Joins a sampling probe to the lifting bracket of an autosampler. Datum, in mm: the probe's upright axis and the underside of its hub's head; x right, y back, z up.

- Hub: head 6.35 across; stem 4 across, 12 long, below it. A tubing nut 8 across stands from z 2 to 18. Hub and nut go in from above.
- Bracket: a plate 13 high about z 29, from y −8.5 to −4.5, ending at x 1.5. Its back has a level groove 7.02 high and 1.2 deep. An M3 thumbscrew comes through at x −7.5.
- The holder must not tilt. The probe is changed without tools.
- 12.5 N upwards along the probe.
- At the stroke's end, everything below z 2.5 passes an arm whose side is at x −10.5, and a guide stands 19 below the datum.
- Solvent drips. 400 a year.

The holder must hang the probe's hub 29 mm below the bracket's middle and leave room for the nut between them. I mill it from acetal, which is light on the lift and stands most solvents.

A tongue lies against the bracket's back. Its key, 6.98 mm high and 1 mm deep, fills the groove and stops tilting, so one thumbscrew is enough. The tongue ends at x −4.4, 0.4 mm from the nut.

Below, a block with a 4.05 mm reamed bore takes the hub's stem, and an M3 thread at z −10 takes the thumbscrew that grips it. The block's left side is at x −5.5, 5 mm clear of the arm, and it ends 18 mm down, above the guide.

A front wall joins the two. At its thinnest it is 4.5 × 11.5 mm: 12.5 × 7.25 / 38.8 = 2.3 MPa, small for acetal.

The part in CadQuery (millimetres):

```python
"""Probe holder. Its tongue is keyed into the bracket's back. The probe's hub rests in the notch, at z = 0, and the tubing nut stands beside the tongue."""

import cadquery as cq

PROBE_X = 30.5
PROBE_Y = 29
HUB_STEM = (4, 12)
BRACKET_Y = 20.5
BRACKET_T = 4
BRACKET_H = 13
THUMB_X = 23
KEY_W, KEY_H, KEY_PLAY, KEY_X = 7, 1, 0.04, (-16.5, -4.4)  # the holder's key in the bracket's back
HOLDER_DROP, HOLDER_FRONT, HOLDER_LOW, HOLDER_NECK, HOLDER_STEP, HOLDER_CLAMP_Z = 29, -11, -18, 10, 1.5, -10


def block(x, y, z):
    """A box between two limits along each axis."""
    size = [abs(b - a) for a, b in (x, y, z)]
    return cq.Workplane("XY").box(*size, centered=False).translate((min(x), min(y), min(z)))


def about(size, middle=0):
    return middle - size / 2, middle + size / 2


def prism(points, front, back, radius):
    """A prism along y from (x, z) points; a third number in a point is that corner's own radius."""
    body = cq.Workplane("XZ", origin=(0, back, 0)).polyline([p[:2] for p in points]).close().extrude(back - front)
    for p in points:
        if r := (p[2] if len(p) > 2 else radius):
            corner = cq.selectors.NearestToPointSelector((p[0], (front + back) / 2, p[1]))
            body = body.edges(corner).fillet(r)
    return body


TONGUE_Y = BRACKET_Y + BRACKET_T - PROBE_Y

shoulder, top = HOLDER_DROP - BRACKET_H / 2 - 0.2, HOLDER_DROP + BRACKET_H / 2 - 1
left, right, back, notch, key = -5.5, 6, 6, -5, TONGUE_Y - KEY_H
across, (low, high) = (KEY_X[0], right), about(KEY_W - KEY_PLAY / 2, HOLDER_DROP)

part = prism([(left, HOLDER_LOW), (right, HOLDER_LOW), (right, shoulder), (KEY_X[1], shoulder, 0), (KEY_X[1], top), (KEY_X[0], top), (KEY_X[0], shoulder + 2.1), (-11, shoulder + 2.1, 2),
              (-11, HOLDER_NECK), (left, HOLDER_NECK, 2)], HOLDER_FRONT, back, 0.5)
part = part.cut(block(across, (HOLDER_FRONT, key), (shoulder, top)))
for z in ((shoulder, low), (high, top)):
    part = part.cut(block(across, (key, TONGUE_Y), z))
part = (
    part.cut(block(across, (HOLDER_FRONT, HOLDER_FRONT + HOLDER_STEP), (HOLDER_LOW, HOLDER_NECK)))
    .cut(block(across, (back - 2, back), (HOLDER_NECK, top)))
    .cut(block(across, (notch, back), (0, HOLDER_NECK)))
    .cut(block((KEY_X[1], right), (notch, back), (0, shoulder)))
)

# the stem's reamed hole, with a lead-in
stem_d = HUB_STEM[0] + 0.05
part = part.copyWorkplane(cq.Workplane("YX", origin=(0, 0, HOLDER_LOW))).cskHole(stem_d, stem_d + 0.6, 90, depth=-HOLDER_LOW)

# the thumb screw's and the clamp screw's tapped holes
part = part.copyWorkplane(cq.Workplane("XZ", origin=(THUMB_X - PROBE_X, key, HOLDER_DROP))).hole(3, back - 2 - key)
part = part.copyWorkplane(cq.Workplane("XZ", origin=(0, HOLDER_FRONT + HOLDER_STEP, HOLDER_CLAMP_Z))).hole(3, -HOLDER_FRONT - HOLDER_STEP - 0.8)

# a blind hole with a drill's point
drill = (
    cq.Workplane("XY", origin=(-1.5, HOLDER_FRONT, 15.5))
    .polyline([(0, 0), (2.5 / 2, 0), (2.5 / 2, 4), (0, 4 + 0.3 * 2.5)])
    .close()
    .revolve(360, (0, 0, 0), (0, 1, 0))
)
result = part.cut(drill)
```
